Four feet, at the corners of a 158 × 141 mm rectangle, carry a laboratory shaker and hold the flat sole of its plastic base 6 mm above the bench; at each foot's centre the sole has a blind hole 2.3 mm wide and 10 mm deep. The 8.3 kg unit rests on each foot with 20 N, and the load that it swirls at up to 2,000 rpm adds and takes away another 10 N every turn, yet the unit must neither walk nor shake the balances beside it. Benches are wiped with water and 70% ethanol, and 6,000 feet are needed a year.

Grip and damping decide this part, so it is rubber: NBR of 55 Shore in a well-damped grade, pressed in a mould. I expect the case to sway on its feet near 1,300 rpm, inside the speed range, and only damping limits that; it is still to be tested.

The foot is a plain round pad, 19.7 mm across at the sole; with its lower edge rounded it touches the bench over about 16 mm. Its sides slope by 8°, so it leaves a mould parted at the top face. A 2.9 mm tapping screw holds it, with 2.5 mm of rubber under the head and about 7 mm of thread in the sole.

The head sits in a 7 mm recess, 1.1 mm above the bench. At 30 N on about 165 mm², with rubber of roughly 3 MPa, the foot shortens by 30 × 6 / (165 × 3) = 0.4 mm, so steel never touches the bench.

The part in FreeCAD (millimetres):

```python
"""Foot."""

from math import radians, tan

import FreeCAD as App
import Part
from FreeCAD import Vector

DRAFT = 1
BASE_Z = 6


def peg(d, z0, z1, angle=DRAFT):
    """A round boss or core pin, d across at z1, that widens toward z0."""
    h = abs(z1 - z0)
    return Part.makeCone(d / 2 + h * tan(radians(angle)), d / 2, h,
                         Vector(0, 0, z0), Vector(0, 0, 1 if z1 > z0 else -1))


foot = peg(18, BASE_Z, 0, 8)
foot = foot.makeFillet(1, [min(foot.Edges, key=lambda e: e.CenterOfMass.z)])
foot = foot.cut(peg(7, 0, BASE_Z - 2.5, 3)).cut(peg(3, BASE_Z - 2.5, BASE_Z))

result = foot
Part.show(result)
```
